Front end of a pneumatic stopper whose 12 mm rod stops conveyor carriers. Datum: barrel's end face, z toward the rod's tip.

- Barrel: 21 mm counterbore, 2.5 deep, then a cone 1.5 long down to the 20 mm bore; O-ring 19 x 1. Four M8 x 1 screws on a 22 mm square, 14 mm long, 9 in the barrel; heads 12.4 x 7.
- Mounting plate: 26 mm hole, seats on this part clear of the heads. At most 13 mm may stand above its seat.
- Retracted rod tip: z = 24, 1 mm chamfer.
- Houses a bush 12 x 14 x 10, wiper 12 x 16 x 3, U-cup 12 x 16 x 2, and its retainer: rim 17.65 x 1.5 from z = 1.9, nose 14.6 to z = 5.8.
- Below z = 1.9, 17 mm piston parts enter.
- M5 port: z = 4.5, face 19.5 mm from the axis.
- Switch slots continue on three sides, 5.5 mm mouth.
- 10 bar; 540 N sideways on the bush; dust.
- 4,000 yearly.

The slots and the port face suit an extruded 6063-T6 blank. The round features are then turned from both ends.

The plate's seat is at z = 12.5. Pockets 7.5 mm deep sink the screw heads by 0.5 mm and leave 5 mm under them. The boss is 25.9 mm across for the 26 mm hole, and undercut at its root so that the plate lies flat. It ends at z = 24, flush with the retracted tip.

From the top come the wiper's groove, the bush's seat, a 0.8 mm web and the U-cup's pocket. The wiper's lip lies 1.7 mm down, below the rod's chamfer. The bush follows directly, where the blow's lever is shortest. Its seat opens by 0.06 mm over the top 4 mm to relieve the edge.

A 1 mm hole leads from the port into a 16.5 mm gallery around the retainer's nose and throttles the air. Between gallery and screw pockets only 0.8 mm of wall remains.

CAD program (CadQuery, mm):

```python
"""Front cap. z = 0 is the face that lies on the barrel."""

from math import radians, tan
import cadquery as cq

STROKE = 15
BARREL_W = 36
BARREL_L = 28
CAP_W = 35.2
CAP_T = 12.5
BOSS_D, BOSS_PLAY = 26, 0.1  # d9, for a 26 mm hole in the mounting plate
BOSS_H = 11.5
BOSS_EDGE = 0.2
UNDERCUT_D, UNDERCUT_W, UNDERCUT_RAMP = 25.5, 0.3, 0.8  # at the boss's root, so that the plate lies on the cap
ROD_D = 12
PITCH = 22  # square of the four M8 x 1 screws; the M5 threads for the mounting plate are inside them
LEAD = 0.3  # lead-in of bores, seats and spigots
LEAD_ANGLE = 25  # lead-in of what a seal passes, as on the rod's tip
SLOT_MOUTH = 5.5
SLOT_W = 6.5
SLOT_LIP = 16.4  # axis to the underside of the lips
SLOT_FLOOR = 12.7  # axis to the floor
SLOT_R = 0.4
RIB_W, RIB_H, RIB_R = 11, 1.5, 1  # the barrel's raised port face; those of the caps are flush with it
POCKET_D = 13
POCKET_H = 7.5
EAR_W = 16  # what two pockets leave of a cap's face
CLEAR_D = 8.4  # close clearance hole for M8
M5_D = 5
M5_CORE = 4.2
FRONT_PORT_Z = 45
PORT_THREAD, PORT_DEPTH, PORT_SINK = 7, 8.5, 5.6
AIR_D = 1  # throttles both ports: the rod comes in with 0.04 J at 6 bar and 0.12 J at 10 bar
DRILL_POINT = 140
COUNTER_D = 21
SPIGOT_D, SPIGOT_L = COUNTER_D - 0.06, 2.6
GLAND_DEPTH = 0.8
GLAND_W = 1.3
GLAND_START = 0.5  # from the cap's face
WIPER_SINK = 1.7  # the lip lies under the boss's top, so that it stays below the tip's chamfer with the rod in
WIPER_SEAT_D, WIPER_SEAT_W = 16, 2.15  # groove for a wiper 12 x 16 x 3
WIPER_MOUTH_D, WIPER_LEAD = 15, 0.8  # the land that keeps the wiper in and lets the bush pass, and its lead-in
WIPER_H = 3
BUSH_SEAT_D = 14
BUSH_L = 10
FLARE, FLARE_L = 0.06, 4  # the seat opens with the struck rod's tilt, which takes the load off the bush's edge
WEB_D, WEB_T = 12.5, 0.8  # stops the bush, takes the air's push on the rod seal and holds grease
CUP_SEAT_D, CUP_SEAT_W = 16, 2.4
GALLERY_D = 16.5  # the air hole opens here, clear of the passing seal
RETAINER_SEAT_D = 17.6
RETAINER_T = 1.5
NEST_D = 17.8  # room for the magnet, the disc and the front cushion
LAND = 0.8
WEAR_SEAT_W = 2.5
GROOVE_W = 2.5
MAGNET_T = 2
MAGNET_PLAY = 0.1  # the glue's room round the hub and under the disc; the magnet carries no load
DISC_T = 1.5
FRONT_CUSHION_T = 1.3
POCKET_AT = [(x * PITCH / 2, y * PITCH / 2) for x, y in ((1, 1), (-1, 1), (-1, -1), (1, -1))]
PORT_FACE = BARREL_W / 2 + RIB_H
GLAND_D = COUNTER_D - 2 * GLAND_DEPTH
LEAD_SLOPE = tan(radians(LEAD_ANGLE))
POINT_SLOPE = tan(radians(DRILL_POINT / 2))
FRONT_Z = CAP_T + BARREL_L
FRONT_H = CAP_T + BOSS_H
WIPER_AT = FRONT_H - WIPER_SINK - WIPER_H
BUSH_TOP = WIPER_AT - LEAD
BUSH_AT = BUSH_TOP - BUSH_L
CUP_TOP = BUSH_AT - WEB_T
NOSE_TOP = CUP_TOP - CUP_SEAT_W
GROOVE_AT = LAND + WEAR_SEAT_W + LAND
MAGNET_AT = GROOVE_AT + GROOVE_W + LAND
HUB_L = MAGNET_T + MAGNET_PLAY
PISTON_H = MAGNET_AT + HUB_L
PISTON_Z = CAP_T + SPIGOT_L + STROKE
SHOULDER_Z = PISTON_Z + PISTON_H + DISC_T
NEST_TOP = SHOULDER_Z + FRONT_CUSHION_T - FRONT_Z


def turned(*corners):
    """A solid turned about Z, its half section through corners (diameter, z)."""
    return cq.Workplane("XZ").polyline([(d / 2, z) for d, z in corners]).close().revolve(360, (0, 0, 0), (0, 1, 0))


def band(inner, outer, z, width):
    """A turned groove or ring, from z upward."""
    return turned((inner, z), (outer, z), (outer, z + width), (inner, z + width))


def profile(width, height):
    """A length of the caps' extrusion."""
    face = width / 2
    foot = RIB_W / 2 + PORT_FACE - face
    rib_half = [(RIB_W, face - RIB_H), (RIB_W, face), (foot, face), (RIB_W / 2, PORT_FACE)]
    rib_points = rib_half + [(-x, y) for x, y in reversed(rib_half)]
    rib = (
        cq.Sketch()
        .polygon(rib_points + rib_points[:1])
        .vertices(cq.selectors.BoxSelector((-foot - 1, face - 1, -1), (foot + 1, PORT_FACE + 1, 1)))
        .fillet(RIB_R)
    )
    slot_half = [(face + RIB_H, SLOT_W), (face, SLOT_W), (face, SLOT_MOUTH / 2), (SLOT_LIP, SLOT_MOUTH / 2),
                 (SLOT_LIP, SLOT_W / 2), (SLOT_FLOOR, SLOT_W / 2)]
    slot_points = slot_half + [(x, -y) for x, y in reversed(slot_half)]
    lip_y = (SLOT_MOUTH + SLOT_W) / 4  # between the mouth's corners and the slot's sides
    slot = (
        cq.Sketch()
        .polygon(slot_points + slot_points[:1])
        .vertices("<X")
        .fillet(SLOT_R)
        .reset()
        .vertices(cq.selectors.BoxSelector((SLOT_LIP - 1, -lip_y, -1), (face + 1, lip_y, 1)))
        .fillet(SLOT_R)
    )
    body = (
        cq.Workplane("XY")
        .rect(width, width)
        .extrude(height)
        .edges("|Z")
        .fillet(face - PITCH / 2)
        .union(cq.Workplane("XY").placeSketch(rib).extrude(height))
    )
    slot_tool = cq.Workplane("XY").placeSketch(slot).extrude(height)
    for angle in (0, 180, 270):
        body = body.cut(slot_tool.rotate((0, 0, 0), (0, 0, 1), angle))
    return body


def pockets(z, height):
    """The four corner pockets: round about the screws, and open beyond the ears."""
    plane = cq.Workplane("XY", origin=(0, 0, z))
    corners = plane.rarray(EAR_W + CAP_W, EAR_W + CAP_W, 2, 2).rect(CAP_W, CAP_W).extrude(height)
    return cq.Workplane("XY", origin=(0, 0, z)).pushPoints(POCKET_AT).circle(POCKET_D / 2).extrude(height).union(corners)


def bore(steps):
    """What a stepped bore takes away, through corners (diameter, z) from one end to the other."""
    return turned((0, steps[0][1]), *steps, (0, steps[-1][1]))


def bush_seat_steps():
    """The front cap's bore from the boss down to the web: the wiper's mouth and the bush's seat, as (diameter, z)."""
    return [(WIPER_MOUTH_D + 2 * WIPER_LEAD * LEAD_SLOPE, FRONT_H), (WIPER_MOUTH_D, FRONT_H - WIPER_LEAD), (WIPER_MOUTH_D, WIPER_AT),
            (BUSH_SEAT_D + FLARE + 2 * LEAD * LEAD_SLOPE, WIPER_AT), (BUSH_SEAT_D + FLARE, BUSH_TOP), (BUSH_SEAT_D, BUSH_TOP - FLARE_L),
            (BUSH_SEAT_D, BUSH_AT), (WEB_D, BUSH_AT)]


def seal_pocket_steps():
    """The front cap's bore from the spigot up to the web: nest, retainer's seat, air gallery and seal's seat, as (diameter, z)."""
    shoulder, seal_lead = NEST_TOP + RETAINER_T, (GALLERY_D - CUP_SEAT_D) / 2 / LEAD_SLOPE
    return [(NEST_D + 2 * LEAD, -SPIGOT_L), (NEST_D, LEAD - SPIGOT_L), (NEST_D, NEST_TOP - LEAD), (RETAINER_SEAT_D, NEST_TOP), (RETAINER_SEAT_D, shoulder),
            (GALLERY_D, shoulder), (GALLERY_D, NOSE_TOP - seal_lead), (CUP_SEAT_D, NOSE_TOP), (CUP_SEAT_D, CUP_TOP), (WEB_D, CUP_TOP)]


def spigot():
    """The cap's spigot with its O-ring gland, pointing down from z = 0."""
    steps = [(0, 0), (SPIGOT_D, 0), (SPIGOT_D, GLAND_START), (GLAND_D, GLAND_START), (GLAND_D, GLAND_START + GLAND_W),
             (SPIGOT_D, GLAND_START + GLAND_W), (SPIGOT_D, SPIGOT_L - LEAD), (SPIGOT_D - 2 * LEAD * LEAD_SLOPE, SPIGOT_L), (0, SPIGOT_L)]
    return turned(*[(d, -h) for d, h in steps])


def port(z):
    """An M5 port and its air hole, along Y at height z."""
    sink, point = (PORT_SINK - M5_D) / 2, (M5_CORE - AIR_D) / 2 / POINT_SLOPE
    steps = [(0, 0), (PORT_SINK, 0), (M5_D, sink), (M5_D, PORT_THREAD), (M5_CORE, PORT_THREAD), (M5_CORE, PORT_DEPTH),
             (AIR_D, PORT_DEPTH + point), (AIR_D, PORT_FACE - ROD_D / 2), (0, PORT_FACE - ROD_D / 2)]
    return (
        cq.Workplane("XY", origin=(0, 0, z))
        .polyline([(d / 2, PORT_FACE - depth) for d, depth in steps])
        .close()
        .revolve(360, (0, 0, 0), (0, 1, 0))
    )


port_z, floor, boss = FRONT_PORT_Z - FRONT_Z, CAP_T - POCKET_H, BOSS_D - BOSS_PLAY
cap = profile(CAP_W, FRONT_H)
# The boss is turned out of the profile; the slots' floors stay on it as flats.
cap = cap.cut(turned((2 * CAP_W, CAP_T), (2 * CAP_W, FRONT_H), (boss - 2 * BOSS_EDGE, FRONT_H), (boss, FRONT_H - BOSS_EDGE),
                     (boss, CAP_T + UNDERCUT_W + UNDERCUT_RAMP), (UNDERCUT_D, CAP_T + UNDERCUT_W), (UNDERCUT_D, CAP_T)))
cap = cap.union(spigot())
# The bush's seat above the web and the seal's pocket below it
cap = cap.cut(bore(bush_seat_steps() + seal_pocket_steps()[::-1]))
# The wiper's groove
cap = cap.cut(band(ROD_D, WIPER_SEAT_D, WIPER_AT, WIPER_SEAT_W))
# The corner pockets run up through the boss as its scallops.
cap = cap.cut(pockets(floor, FRONT_H))
cap = (
    cap.copyWorkplane(cq.Workplane("XY", origin=(0, 0, floor)))
    .pushPoints(POCKET_AT)
    .cskHole(CLEAR_D, CLEAR_D + 2 * LEAD, 90)
)
cap = cap.cut(port(port_z))

result = cap
```
